- This is the front end of a robotic mower's fixed console. It holds the forward camera and hides the space behind it.
- Datum: x rearward from the drive axle, z up from the ground, y from the centreline.
- It stands on the lid at z 212. Bosses there take 4 mm screws from above at x −343, y ±40.
- Camera cup: 44 × 20 mm with 7 mm corners, and a 48 × 24 mm rim that lies on the outside. Its centre is at x −391, z 278.6, and it looks 12.5° down. The camera, on a 34 × 17 mm board, goes in from the front with its cup.
- The next cover begins at x −352.5 at its foot, leaning 7° forward: half widths 68 mm at the foot, 56 midway, 46 at the roof's edge; top at z 319.
- The moving shell's edge is at x −377.5, below z 221 at the middle and up to about z 227 at the corners. Its opening reaches 68.5 mm to each side there, with 20 mm corners. The shell slides 8 mm back, and a knock on one side can also turn it 0.9° about x 52.
- Sun and rain; low branches at 0.4 m/s.
- 10,000 a year.

The camera's 12.5° sets the front face, so the whole face leans forward by that angle and the cup sits square on it. Round the cup a pad stands 6 mm out of a recessed field. The hole is 44.4 mm wide at its tightest, which lets the board through and leaves the rim something to lie on. It is cut level through the leaning face, so its height matters. Its centre is at z 278.7: the lower edge clears the cup by about 0.45 mm, and at the top the rim has about 1.1 mm to lie on. With the hole 0.6 mm higher, the lower edge overlaps the cup by 0.15 mm, and the rim has only about 0.5 mm at the top.

Below z 228 the chin is cut back to x −368. The shell's edge comes back to −369.5 in a straight knock, so it passes underneath without touching, though with 20 mm corners on the opening only by about 0.5 mm there. A knock on one side also swings the edge nearly 7 mm sideways, and at full slide a 20 mm corner then runs about 2.4 mm into the chin. So I ask the shell's designer for 10 mm corners there, before the moulds are cut. They lie about 3.1 mm farther out on the diagonal, which leaves about 0.7 mm between corner and chin.

I mould it in ASA for the sun, with side walls of 3 mm measured straight across and 2.5 mm behind the recess. The sides slant, so square through they are about 2.8 mm, and about 2 mm in a narrow strip near the front, just above the chin. The mould opens forward and a little down. Round screw holes in the two feet would lie across that line, so the feet have slots, about 4.5 mm wide at the screw and open to the rear, which draw without slides. The rear edge repeats the next cover's section and leaves a 0.5 mm seam. How the feet stand a branch is to be tested.

CAD program (FreeCAD, mm):

```python
"""Camera bezel."""

import math
import FreeCAD as App
import Part
from FreeCAD import Vector

WALL = 3
CORNER_R = WALL / 2  # inside corners between walls
SIDES = (-1, 1)
WINDOW_W = 44
WINDOW_H = 20
WINDOW_R = 7
CROWN_R = 300
BEZEL = [(-374, 12.5, 317, (50, 45, 38)), (-366, 11, 318, (63, 50, 40.5)), (-353, 7, 319, (68, 56, 46))]
CHIN_X, CHIN_Z = -368, 228  # set back so that the shell can float under it
NOSE_EYE_Z = 279
ROOF_Z = 212
BEZEL_SCREWS = [(-343, side * 40) for side in SIDES]


def tan(degrees):
    return math.tan(math.radians(degrees))


def both(half):
    """An outline from its points on one side of y = 0."""
    return [(p[0], -p[1], *p[2:]) for p in half] + half[::-1]


def outline(points, inset=0):
    """A flat convex wire through (x, y) or (x, y, corner radius), moved inwards by inset."""
    bends = []
    for i, p in enumerate(points):
        before, after = points[i - 1], points[(i + 1) % len(points)]
        corner = Vector(p[0], p[1], 0)
        a = (Vector(before[0], before[1], 0) - corner).normalize()
        b = (Vector(after[0], after[1], 0) - corner).normalize()
        inwards = (a + b) * (1 / a.cross(b).Length)  # one unit away from both sides
        corner = corner + inwards * inset
        if len(p) > 2:
            radius = p[2] - inset
            to_centre = inwards * radius
            centre = corner + to_centre
            middle = centre + (corner - centre).normalize() * radius
            bends.append([corner + a * to_centre.dot(a), middle, corner + b * to_centre.dot(b)])
        else:
            bends.append([corner])
    edges = []
    for i, bend in enumerate(bends):
        edges.append(Part.LineSegment(bends[i - 1][-1], bend[0]).toShape())
        if len(bend) == 3:
            edges.append(Part.Arc(*bend).toShape())
    return Part.Wire(edges)


def upright(points, z0, z1, at):
    """An outline at the point at, drawn from z0 to z1."""
    face = Part.Face(outline(points)).translated(Vector(at[0], at[1], z0))
    return face.extrude(Vector(0, 0, z1 - z0))


def corners(solid):
    """The sharp edges in the inside corners of a solid."""
    found = []
    for edge in solid.Edges:
        faces = solid.ancestorsOfType(edge, Part.Face)
        if len(faces) != 2:
            continue
        point = edge.valueAt((edge.FirstParameter + edge.LastParameter) / 2)
        n1, n2 = (face.normalAt(*face.Surface.parameter(point)).normalize() for face in faces)
        # beside an inside corner there is material, beside an outside one there is none
        if n1.getAngle(n2) > math.radians(45) and solid.isInside(point + (n1 - n2) * 0.02, 1e-6, False):
            found.append(edge)
    return found


def window_outline(z, grow=0):
    half_w, half_h, radius = WINDOW_W / 2 + grow, WINDOW_H / 2 + grow, WINDOW_R + grow
    return [
        (-half_w, z - half_h, radius),
        (half_w, z - half_h, radius),
        (half_w, z + half_h, radius),
        (-half_w, z + half_h, radius),
    ]


def console_section(row, foot, inset=0, below=0, crease=2.5):
    """A section of a console cover that stands on the height foot."""
    x, lean, top, widths = row
    stretch = 1 / math.cos(math.radians(lean))
    low, middle, high = (w - inset for w in widths)
    top, base = (top - inset - foot) * stretch, -below * stretch
    edge = top - high**2 / (2 * CROWN_R)
    start, waist = Vector(0, low, base), Vector(0, middle, (edge + base) / 2)
    corner, crest = Vector(0, high, edge), Vector(0, 0, top)
    side = Part.Circle(start, waist, corner)
    crown = Part.Circle(corner, crest, Vector(0, -high, edge))

    # the crease is an arc that touches the side and the crown
    radius = max(crease - inset, 1)
    side_centre, crown_centre = side.Center, crown.Center
    r1 = side.Radius - radius if side_centre.y < middle else side.Radius + radius
    r2 = crown.Radius - radius
    gap = crown_centre - side_centre
    distance = gap.Length
    gap.normalize()
    along = (distance**2 + r1**2 - r2**2) / (2 * distance)
    off = Vector(1, 0, 0).cross(gap) * math.sqrt(r1**2 - along**2)
    centres = [side_centre + gap * along + off, side_centre + gap * along - off]
    centre = min(centres, key=lambda p: (p - corner).Length)
    on_side = side_centre + (centre - side_centre).normalize() * side.Radius
    on_crown = crown_centre + (centre - crown_centre).normalize() * crown.Radius
    bend = centre + (corner - centre).normalize() * radius

    right = [start, waist, on_side, bend, on_crown]
    left = [Vector(0, -p.y, p.z) for p in right]
    curves = [
        Part.LineSegment(left[0], right[0]),
        Part.Arc(right[0], right[1], right[2]),
        Part.Arc(right[2], right[3], right[4]),
        Part.Arc(right[4], crest, left[4]),
        Part.Arc(left[4], left[3], left[2]),
        Part.Arc(left[2], left[1], left[0]),
    ]
    wire = Part.Wire([curve.toShape() for curve in curves])
    wire.Placement = App.Placement(Vector(x, 0, foot), App.Rotation(Vector(0, 1, 0), -lean))
    return wire


def bezel_face():
    """The bezel's front face at the camera; -x looks out."""
    x, lean = BEZEL[0][:2]
    return App.Placement(
        Vector(x - (NOSE_EYE_Z - ROOF_Z) * tan(lean), 0, NOSE_EYE_Z),
        App.Rotation(Vector(0, 1, 0), -lean),
    )


def along_x(points, x0, x1, draft):
    """An end view (y, z), drawn from x0 to x1 and narrowing on the way."""
    wires = [outline(points), outline(points, abs(x1 - x0) * tan(draft))]
    for wire, x in zip(wires, (x0, x1)):
        wire.Placement = App.Placement(Vector(x, 0, 0), App.Rotation(Vector(1, 1, 1), 120))
    return Part.makeLoft(wires, True, True)


def front(depth):
    """All that lies before a plane at this depth behind the front face."""
    box = Part.makeBox(60, 300, 300, Vector(depth - 60, -150, -150))
    return box.transformed(bezel_face().toMatrix())


def eye(inset):
    radius = 7 - inset
    points = [
        (-32 + inset, 256 + inset, radius),
        (32 - inset, 256 + inset, radius),
        (30 - inset, 301 - inset, radius),
        (-30 + inset, 301 - inset, radius),
    ]
    return along_x(points, -372, -400, 4)


def chin(grow):
    points = [(-400, 200), (CHIN_X + 6 + grow, 200), (CHIN_X + grow, CHIN_Z + grow), (-400, CHIN_Z + 1 + grow)]
    polygon = Part.makePolygon([Vector(x, -80, z) for x, z in points + points[:1]])
    return Part.Face(polygon).extrude(Vector(0, 160, 0))


recess = along_x([(-45.5, 232, 4), (45.5, 232, 4), (35.5, 311.5, 3), (-35.5, 311.5, 3)], -402, -368, 3)
rows = [BEZEL[0], BEZEL[1], (BEZEL[2][0] + 0.5, *BEZEL[2][1:])]

room = Part.makeLoft([console_section(row, ROOF_Z, WALL, below=-WALL) for row in rows], True, True)
room = room.cut([front(4 + 2.5), chin(WALL)])
room = room.fuse(eye(2.5).cut(front(2.5 - 2))).removeSplitter()

bezel = Part.makeLoft([console_section(row, ROOF_Z) for row in BEZEL], True, True)
bezel = bezel.cut([recess.common(front(4)), chin(0)])
bezel = bezel.fuse(eye(0).cut(front(-2))).removeSplitter()
bezel = bezel.cut(room).removeSplitter().Solids[0]
bezel = bezel.makeFillet(CORNER_R / 2, corners(bezel))

# two feet, slotted for their screws
feet = [
    upright(both([(BEZEL[2][0] - 2 - x, 11), (8, 9)]), ROOF_Z, ROOF_Z + WALL, (x, y))
    for x, y in BEZEL_SCREWS
]
bezel = bezel.fuse(feet).removeSplitter()
slots = [upright(both([(-2.2, 2.05, 1.9), (12, 3.3)]), ROOF_Z - 1, ROOF_Z + WALL + 1, at) for at in BEZEL_SCREWS]
bezel = bezel.cut(slots)

# the hole is level and the face leans: at this height it clears the cup below and bears its rim above
hole = window_outline(NOSE_EYE_Z - 0.3, 0.2)
bezel = bezel.cut(along_x(hole, -383, -400, -1.5))

result = bezel
Part.show(result)
```
